The front of a drone's battery hatch is held by one M3 x 6 screw on the centreline, which must pull the 1.5 mm thick hatch down against a foam seal and is undone at every battery change. The screw enters 38.6 mm above a plywood deck, square to the hatch, whose surface there rises aft at about 30°; a satellite receiver 13 mm high stands on the deck from 17 mm behind the screw point. Suction at 30 m/s pulls with about 10 N, and 120 are needed a year.

The screw needs a durable thread at a slant, well above the deck. A small printed ASA block does this in one piece, with a heat-set brass M3 insert, because a thread in plastic would wear out with every battery change.

The post is 10 mm wide and 14 mm long. It extends 5 mm ahead of the screw point but 9 mm behind it, since the slanted hole runs aft as it goes down. That still leaves 8 mm to the receiver.

Its top is cut parallel to the hatch, 0.6 mm below the hatch's inner face, so the screw can pull the hatch down and squeeze the seal before it meets the post. The foot is glued to the deck. The pull slants forward, and its line passes 18 mm from the middle of the foot, so it tips the post: 10 N x 18 mm on a section modulus of 327 mm³ is 0.55 MPa, and with the direct pull about 0.6 MPa at the foot's rear edge. The glue bears that, but the seal's push comes on top, at 0.06 MPa per newton, and isn't known yet. It must be measured on the first hatch: plywood's face veneer tears off at about 2 MPa and should carry no more than half of that for long, so if suction and seal together pass 16 N, the foot must be made wider.

CAD program (FreeCAD, mm):

```python
"""Hatch post, in the aircraft's axes: x aft, z up. The deck's top is at z = 278, the screw point at x = -722, y = 0, z = 316.6."""

import math
import FreeCAD as App
import Part
from FreeCAD import Vector

POD_WALL = 1.5
# x and top of the pod's sections
POD = ((-820, 228), (-800, 258), (-750, 299), (-650, 352), (-500, 394), (-350, 414),
       (-200, 422), (-50, 428), (100, 432), (200, 430), (268, 420))
HATCH_SCREW = -722
DECK_Z = 278


def faired(knots, values, u):
    """A smooth curve through the values, which never overshoots them."""
    rates = [(b - a) / (q - p) for a, b, p, q in zip(values, values[1:], knots, knots[1:])]
    slopes = [rates[0], *(2 * p * q / (p + q) if p * q > 0 else 0 for p, q in zip(rates, rates[1:])), rates[-1]]
    k = max(i for i in range(len(rates)) if i == 0 or knots[i] <= u)
    step = knots[k + 1] - knots[k]
    t = (u - knots[k]) / step
    return (1 - t) ** 2 * ((1 + 2 * t) * values[k] + t * step * slopes[k]) + t * t * ((3 - 2 * t) * values[k + 1] + (t - 1) * step * slopes[k + 1])


def surface(u):
    """A point on the pod's top line; u is the root of the distance from the nose."""
    knots = [math.sqrt(x - POD[0][0]) for x, top in POD]
    return Vector(POD[0][0] + u * u, 0, faired(knots, [top for x, top in POD], u))


u = math.sqrt(HATCH_SCREW - POD[0][0])
seat = surface(u)
normal = (surface(u + 0.01) - surface(u - 0.01)).cross(Vector(0, 1, 0))
normal.normalize()
x0 = HATCH_SCREW - 5
x1 = HATCH_SCREW + 9
z0 = DECK_Z
z1 = 330

post = Part.makeBox(x1 - x0, 10, z1 - z0, Vector(x0, -5, z0))

# room for the pod's wall, square to the screw
depth = POD_WALL + 0.6
place = App.Placement(seat, App.Rotation(Vector(0, 0, 1), normal))
room = Part.makeBox(100, 100, 50 + depth, Vector(-50, -50, -depth)).transformed(place.toMatrix())
post = post.cut(room)

# screw hole
post = post.cut(Part.makeCylinder(4 / 2, 9.5, seat, normal * -1))

result = post.removeSplitter()
Part.show(result)
```
